This is the floor of a closed optical position sensor on a motor's rear cover. The cover's seat is zero, x points to the signal connector, and heights count away from the motor. The cover offers a 24 mm centring bore, an O-ring of about 68 mm bore, M4 threads at (39.5, −24) mm and its quarter-turn repeats, and a 3.1 mm hole for an aligning pin at 28 mm radius, 45°. Two bearings, 16 mm outside, fill −3 to 9 mm. A circuit board lies at 17 mm with M2.5 screws at 28 mm radius (45°, 180°, 315°) and 2 mm dowels at 135° and 225°; a lamp board lies at 7 mm with M2 screws at (±10.5, −21) mm. The cap needs M3 threads at (39.5, 24) mm and repeats. A 12.4 × 6.9 mm plug passes at (0, 26) mm. It works at about 85 °C; 30,000 are made yearly.

The spindle must be true to the motor, and both boards true to the spindle. One die casting in A380 carries them all, and the volume pays for the die.

Underside, 23.97 mm pilot and 16.02 mm bearing bore are turned in one chucking, so the spindle's error against the cover is little more than the pilot's play. The bore ends at 9 mm in a shoulder of 13.5 mm, which stops the upper outer ring. Its 0.02 mm of play is for adhesive.

The plate is 5 mm thick and shaped as a cross, 89 mm wide, so that it reaches all eight outer screws with little metal. Five posts are milled level at 17 mm. Three take screws and two take dowels, because screws alone wouldn't place the board over the code disc.

The aligning pin's hole is reamed from below into the post at 45°, where the metal is thick. A low ring, 1.5 mm high, stands inside the cap's gasket and keeps it from creeping far inward. It reaches only 0.3 mm past the gasket, with at least 0.6 mm of room to the cap's wall at each side, so it's the M3 screws that place the cap, within the 0.2 mm that their 3.4 mm holes allow.

The part in FreeCAD (millimetres):

```python
"""Encoder base."""

import FreeCAD as App
import Part
from FreeCAD import Vector
from math import cos, radians, sin, tan

STOCK = 0.5  # on cast faces that are machined
DRAFT, BORE_DRAFT = 2, 1.5
EDGE = 0.5  # lead-in chamfers
CAST_BLEND = 0.6
ENCODER_PILOT = 24
LEAD_R = 26
LEAD_ANGLE = 90
HEADER_WINDOW = (12.5, 7)
ENCODER_DOWEL = (3, 10)
PILOT_PLAY = 0.03
GLUE_PLAY = 0.02
FOOT_SCREW, FOOT_R, FOOT_BLEND = (39.5, 24), 5, 4  # the foot is a cross, rounded about its eight screws
BASE_T = 5
SPINDLE_BEARING = (8, 16, 5)
SPINDLE_SHOULDER = 13.5
SPACER_L = 2
BASE_HUB, BASE_HUB_TOP, BASE_PILOT_H, BASE_RIM = 22, 10, 3, (65, 70.4, 1.5)
POST_R, POST_D, POST_TOP, POST_TAP, POST_ANGLES = 28, 5.5, 17, 6, (45, 180, 315)
BOARD_DOWEL, DOWEL_ANGLES = (2, 8), (135, 225)
LAMP_Y = -21
LAMP_SCREW = 10.5
LAMP_POST = 5
LAMP_Z = 7
LAMP_TAP = 4.7
CLEARANCE = {2: 2.4, 2.5: 2.9, 3: 3.4, 4: 4.5, 5: 5.5}  # ISO 273, medium
SPINDLE_CLAMP = 2 * SPINDLE_BEARING[2] + SPACER_L - BASE_PILOT_H


def turned(point, angle):
    """A point (x, y, ...) turned about the axis."""
    x, y, *rest = point
    c, s = cos(radians(angle)), sin(radians(angle))
    return (x * c - y * s, x * s + y * c, *rest)


def ring(point, count, start=0):
    """A point repeated evenly round the axis."""
    return [turned(point, start + 360 * k / count) for k in range(count)]


CAP_SCREWS = ring(FOOT_SCREW, 4)
ENCODER_SCREWS = [(x, -y) for x, y in CAP_SCREWS]
LEAD_WAY = turned((LEAD_R, 0), LEAD_ANGLE)
POSTS, DOWEL_POSTS = ([turned((POST_R, 0), angle) for angle in angles] for angles in (POST_ANGLES, DOWEL_ANGLES))
ENCODER_KEY = POSTS[0]
LAMP_SCREWS = [(side * LAMP_SCREW, LAMP_Y) for side in (-1, 1)]


def outline(corners):
    """A closed wire through corners (x, y) or (x, y, radius)."""
    points = [Vector(corner[0], corner[1], 0) for corner in corners]
    count = len(points)
    bends = []
    for k, corner in enumerate(corners):
        point = points[k]
        if len(corner) == 2:
            bends.append((point,))
            continue
        radius = corner[2]
        before = (points[k - 1] - point).normalize()
        after = (points[(k + 1) % count] - point).normalize()
        half = before.getAngle(after) / 2
        reach = radius / tan(half)
        middle = point + (before + after).normalize() * (radius / sin(half) - radius)
        bends.append((point + before * reach, middle, point + after * reach))
    edges = []
    for k, bend in enumerate(bends):
        if len(bend) == 3:
            edges.append(Part.Arc(*bend).toShape())
        edges.append(Part.makeLine(bend[-1], bends[(k + 1) % count][0]))
    return Part.Wire(edges)


def box_corners(length, width, radius):
    x, y = length / 2, width / 2
    return [(-x, -y, radius), (x, -y, radius), (x, y, radius), (-x, y, radius)]


def foot_corners(margin=0):
    """The cross-shaped foot of the encoder."""
    far, near = (size + FOOT_R + margin for size in FOOT_SCREW)
    arm = [(far, -near, FOOT_R + margin), (far, near, FOOT_R + margin), (near, near, FOOT_BLEND - margin)]
    return [turned(corner, 90 * k) for k in range(4) for corner in arm]


def drafted(bottom, z0, top, z1):
    """A solid with straight drafted walls between the corners at z0 and those at z1."""
    return Part.makeLoft([outline(bottom).translated(Vector(0, 0, z0)),
                          outline(top).translated(Vector(0, 0, z1))], True, True)


def revolved(profile):
    """A solid of revolution through corners (r, z) or (r, z, radius)."""
    face = Part.Face(outline(profile))
    face.rotate(Vector(0, 0, 0), Vector(1, 0, 0), 90)
    return face.revolve(Vector(0, 0, 0), Vector(0, 0, 1), 360)


def placed(shape, points):
    """Copies of a shape at points (x, y)."""
    return [shape.translated(Vector(x, y, 0)) for x, y in points]


def lean(height, angle=DRAFT):
    return abs(height) * tan(radians(angle))


def boss(d, z0, z1, angle=DRAFT):
    """A drafted boss on the face at z0, d across at z1, blended into that face."""
    root = d / 2 + lean(z1 - z0, angle)
    return revolved([(0, z0 - 1), (root + 1, z0 - 1), (root + 1, z0), (root, z0, CAST_BLEND), (d / 2, z1), (0, z1)])


def hole(d, z0, z1, mouth=0.0):
    """A hole from its mouth at z0 to z1, with a chamfer."""
    way = 1 if z1 > z0 else -1
    lip = [(d / 2 + mouth, z0 - way), (d / 2 + mouth, z0), (d / 2, z0 + way * mouth)] if mouth else [(d / 2, z0 - way)]
    return revolved([(0, z0 - way), *lip, (d / 2, z1), (0, z1)])


COARSE = {2: 0.4, 2.5: 0.45, 3: 0.5, 4: 0.7, 5: 0.8, 6: 1, 8: 1.25}
TAP_DRILL = {2: 1.6, 2.5: 2.05, 3: 2.5, 4: 3.3, 5: 4.2, 6: 5, 8: 6.8}
MOUTH, RUN_OUT, REAM_ROOM, REAM_STOCK, POINT = 0.3, 2, 1, 0.2, 140  # chamfer; pitches under a tap; room under a reamer and its stock; drill point


def drill_tip(d):
    return d / 2 / tan(radians(POINT / 2))


def blind_hole(d, drill, z, depth, room):
    """A tapped or reamed hole from z, with the drill's run-out and point under it. The depth has the sign of its way."""
    way = 1 if depth > 0 else -1
    floor = z + depth + way * room
    return revolved([(0, z - way), (d / 2 + MOUTH, z - way), (d / 2 + MOUTH, z), (d / 2, z + way * MOUTH), (d / 2, z + depth),
                     (drill / 2, z + depth), (drill / 2, floor), (0, floor + way * drill_tip(drill))])


def tapped(d, z, depth):
    return blind_hole(d, TAP_DRILL[d], z, depth, RUN_OUT * COARSE[d])


def dowel_hole(dowel, z, way):
    d, length = dowel
    return blind_hole(d, d - REAM_STOCK, z, way * length / 2, REAM_ROOM)


def lead_window(size, z0, z1):
    """The core for the plug's window, of this size at z1."""
    length, width = size
    grow = lean(z1 - z0, 4)
    core = drafted(box_corners(length + 2 * grow, width + 2 * grow, 1.5), z0, box_corners(length, width, 1.5 - grow), z1)
    return core.translated(Vector(*LEAD_WAY, 0))


BASE_STEP = [((ENCODER_PILOT - PILOT_PLAY) / 2 - EDGE, -BASE_PILOT_H), ((ENCODER_PILOT - PILOT_PLAY) / 2, EDGE - BASE_PILOT_H), ((ENCODER_PILOT - PILOT_PLAY) / 2, 0)]
BASE_SEAT = SPINDLE_BEARING[1] + GLUE_PLAY
BASE_BORE = [(BASE_SEAT / 2 + MOUTH, -BASE_PILOT_H), (BASE_SEAT / 2, MOUTH - BASE_PILOT_H), (BASE_SEAT / 2, SPINDLE_CLAMP),
             (SPINDLE_SHOULDER / 2, SPINDLE_CLAMP), (SPINDLE_SHOULDER / 2, BASE_HUB_TOP + 1)]

inner, outer, height = BASE_RIM[0] / 2, BASE_RIM[1] / 2, BASE_RIM[2]
foot = drafted(foot_corners(-lean(STOCK, BORE_DRAFT)), 0, foot_corners(-lean(STOCK + BASE_T, BORE_DRAFT)), BASE_T)

# Pilot, bearing hub, the rim inside the cap's gasket, and posts for both boards
pilot = revolved([(0, -BASE_PILOT_H), *BASE_STEP, (0, 0)])
hub = revolved([(0, 1), (BASE_HUB / 2 + 2, 1), (BASE_HUB / 2 + 2, BASE_T), (BASE_HUB / 2 + 0.3, BASE_T, 1), (BASE_HUB / 2, BASE_HUB_TOP), (0, BASE_HUB_TOP)])
rim = revolved([(inner, BASE_T), (outer, BASE_T), (outer - 0.3, BASE_T + height), (inner + 0.3, BASE_T + height)])
posts = placed(boss(POST_D + 2 * lean(STOCK), BASE_T, POST_TOP), POSTS + DOWEL_POSTS)
lamp_posts = placed(boss(LAMP_POST, BASE_T, LAMP_Z, 4), LAMP_SCREWS)
base = foot.multiFuse([pilot, hub, rim, *posts, *lamp_posts]).removeSplitter()

base = base.cut([
    revolved([(0, -BASE_PILOT_H - 1), (BASE_BORE[0][0], -BASE_PILOT_H - 1), *BASE_BORE, (0, BASE_BORE[-1][1])]),
    lead_window(HEADER_WINDOW, -1, BASE_T + 0.1),
    *placed(hole(CLEARANCE[4], BASE_T, -1), ENCODER_SCREWS),
    *placed(hole(3, BASE_T, -1, MOUTH), CAP_SCREWS),
    *placed(tapped(2.5, POST_TOP, -POST_TAP), POSTS),
    *placed(tapped(2, LAMP_Z, -LAMP_TAP), LAMP_SCREWS),
    *placed(dowel_hole(BOARD_DOWEL, POST_TOP, -1), DOWEL_POSTS),
    *placed(dowel_hole(ENCODER_DOWEL, 0, 1), [ENCODER_KEY]),
])

result = base
Part.show(result)
```
